The innermost of three coaxial shafts in a robot's wrist takes a motor's power to a bevel gear. It runs inside a turning tube. Along the shaft from its motor end:
- 0 to 21 mm: coupling, bore 15 mm, shrunk on, with a 5 × 5 × 16 mm parallel key centred at 11 mm.
- 25 to 30 mm: ball bearing 15 × 24 × 5 mm.
- 382 to 392 mm: two more of these, side by side, then a 1 mm shim.
- 393 to 412 mm: bevel gear, bore 15 mm, shrunk on, with the same size of key centred at 403 mm. It pushes back toward the motor.
- The tube's bore between the bearings is 19.05 mm.
- Room ends at 420 mm.
- Torque 16 N·m at peak, speed up to 5,700 rpm. One per robot, 1,000 robots a year.

A long thin shaft at 5,700 rpm raises the question of whirl first. With 17.46 mm diameter and 360 mm between bearings, the first critical speed is about 16,000 rpm, so a solid bar will do. It also clears the tube by 0.8 mm all round.

That diameter is a stock size of bright bar. The middle 352 mm stay as they come, and only the ends are turned, keyed and ground. The material is 42CrMo4.

Both ends are ground to 15.006 mm, which holds the bearings' inner rings tight. The steps at 30 and 382 mm are their shoulders. The bevel gear's thrust passes through the shim and the two inner rings into the front one.

Each key seat is 3 mm deep. Torsion in the 12 mm core beneath it gives 16,000 / 339 = 47 MPa. If the key had to carry all the torque, its flank would see most in the hub, where only 2 mm of its height bear: 2,130 N / (2 × 11) = 97 MPa. Steel bears that. The shaft ends at 416 mm.

The part in CadQuery (millimetres):

```python
"""Wrist shaft, along z. Its motor end, from which the brief measures, is at z = -430."""

import cadquery as cq

GEAR_FLOOR = -400
MOTOR6_X = -482
MOTOR_REACH = 50
KEY_W, KEY_H, KEY_LENGTH, KEY_SHAFT = 5, 5, 16, 3
JOURNAL = 15.006
BODY = 17.462
MITRE6_BACK = 37
SHIM = 1
TUBE_BACK, TUBE_FRONT, SHAFT6_BACK, SHAFT6_FRONT = GEAR_FLOOR - 5, -MITRE6_BACK - SHIM, MOTOR6_X + MOTOR_REACH + 2, -14
SHAFT6_KEYS = (SHAFT6_BACK + 11, -MITRE6_BACK + 10)
EDGE = 0.5
SHOULDER_EDGE = 0.3 * (BODY - JOURNAL) / 2

journals = (
    cq.Workplane("XY", origin=(0, 0, SHAFT6_BACK))
    .circle(JOURNAL / 2)
    .extrude(SHAFT6_FRONT - SHAFT6_BACK)
    .faces("<Z or >Z")
    .edges()
    .chamfer(EDGE)
)

body = (
    cq.Workplane("XY", origin=(0, 0, TUBE_BACK + 5))
    .circle(BODY / 2)
    .extrude(TUBE_FRONT - 10 - (TUBE_BACK + 5))
    .faces("<Z or >Z")
    .edges()
    .chamfer(SHOULDER_EDGE)
)

# The floor of a key's seat is on the shaft's +x side.
key_seats = (
    cq.Workplane("YZ", origin=(15 / 2 - KEY_SHAFT, 0, 0))
    .pushPoints([(0, z) for z in SHAFT6_KEYS])
    .slot2D(KEY_LENGTH, KEY_W, 90)
    .extrude(KEY_H)
)

result = journals.union(body).cut(key_seats)
```
